Needed: 100,000 a year of a part that backs an elastic bushing in a longboard's steering and also limits the swing. Datum: the flat aluminium face it sits on, square to a 9.525 mm kingpin.

- The bushing's end is 24 mm across with its edge rounded to 1.5 mm, and its 9.7 mm bore slides over the kingpin. It presses on this part 1.5 mm above the datum and must not creep sideways.
- The steering arm swings about a line 20.75 mm above the datum that crosses the kingpin squarely. The arm's flat underside lies 9 mm from that line.
- The arm must land on this part at 26 to 31° of swing either way. Beyond that, wheels come too near the deck.
- Landing load: up to about 1,000 N on one side.
- Rain and road grit.

One pressing does both jobs: a flat floor backs the bushing, and a raised rim bounds its bulge and stops the arm. It is 1.5 mm DC01 steel, blanked, cupped and pierced, then black zinc plated against rain.

The floor matches the bushing's 24 mm end. From there the rim's inside rises at 45° out to 27.2 mm across, and its top stands 3.1 mm above the seat. That top lies 17.65 mm from the swing line and 13.6 mm out from the kingpin. The arm's flat reaches it when 17.65 cos a - 13.6 sin a = 9, which gives a = 28.5°, inside the range asked.

A blank's edge stays square to the sheet when it is cupped, so the rim's lower edge reaches further out than its top, to 29.3 mm across. Pressed to only 27.2 mm across in all, the rim would stand only 2.0 mm above the seat and the arm would land at 32.6°, outside the range. When the arm lands on the top at 28.5°, it clears the lower edge by 0.4 mm.

The inside bend radius is 1.5 mm, one sheet thickness, so the steel draws without cracking and the bushing's rounded edge fits, with about 0.8 mm to spare all round. Within that room the kingpin, in the bushing's bore, keeps it from creeping sideways. The 9.8 mm hole slides over the kingpin with little play, which keeps the rim centred and the stop equal on both sides.

CAD program (CadQuery, mm):

```python
"""Barrel washer."""

from math import cos, radians, tan
import cadquery as cq

BARREL_TOP = 24
WASHER_T, WASHER_RIM, WASHER_BEND, WASHER_HOLE = 1.5, 1.6, 1.5, 9.8


def washer_form(floor_d, reach):
    """The drawn sheet, its upper edge out to that radius: a flat floor, and a rim at 45 degrees round the bushing's end."""
    inner, outer = floor_d / 2, floor_d / 2 + WASHER_T * tan(radians(22.5))
    # from each corner to the ends of its bend, along the floor and along the rim
    inner_run = WASHER_BEND * tan(radians(22.5))
    outer_run = (WASHER_BEND + WASHER_T) * tan(radians(22.5))
    inner_rise, outer_rise = inner_run * cos(radians(45)), outer_run * cos(radians(45))
    # the rim's end is square to the sheet, so its lower edge lies further out
    lower_reach = reach + WASHER_T * cos(radians(45))
    return (
        cq.Workplane("XZ")
        .moveTo(0, 0)
        .lineTo(outer - outer_run, 0)
        .tangentArcPoint((outer + outer_rise, outer_rise), relative=False)
        .lineTo(lower_reach, lower_reach - outer)
        .lineTo(reach, WASHER_T + reach - inner)
        .lineTo(inner + inner_rise, WASHER_T + inner_rise)
        .tangentArcPoint((inner - inner_run, WASHER_T), relative=False)
        .lineTo(0, WASHER_T)
        .close()
        .revolve(360, (0, 0, 0), (0, 1, 0))
    )


floor_d = BARREL_TOP

form = washer_form(floor_d, floor_d / 2 + WASHER_RIM)
result = form.faces("<Z").workplane().hole(WASHER_HOLE)
```
